The rear end of a manipulator's forearm is an open tube that carries air hoses further along. It needs closing for good against dust and fingers.

- Tube: S235, 80 x 80 mm outside, 5 mm wall, 8 mm outside corner radius, cut square.
- A 10 mm plate lies against the tube's lower face and runs on behind its end, so the part may not stand below the tube.
- A brake cylinder, 54.5 mm wide, is later screwed onto that plate, with its face 4.75 mm behind the tube's end. The part and its weld must stay clear of it.
- No load beyond a knock in handling.
- The forearm is welded, blasted and painted as one piece.
- 60 a year.

Nothing loads this part, so it only has to follow the tube and survive blasting and welding. A plastic plug would have to go in after painting and could be pulled out again. A steel cap is welded with the rest of the forearm and painted over.

It is laser-cut from 3 mm S235 to the tube's own outline, 80 x 80 mm with 8 mm corners. That keeps its lower edge level with the tube's underside, so it clears the plate that runs on behind. The 3 mm leave 1.75 mm to the brake cylinder, too little for a weld bead in that corner, so the lower seam is welded and ground flush before the plate goes on. There are no holes and no front or back, so it cannot be fitted wrongly. Tumbling takes off the cut edge before welding.

The model, in CadQuery:

```python
"""Heel cap."""

import cadquery as cq

TUBE = 80
TUBE_R = 8
END_CAP_T = 3


result = cq.Workplane("XY").rect(TUBE, TUBE).extrude(END_CAP_T).edges("|Z").fillet(TUBE_R)
```
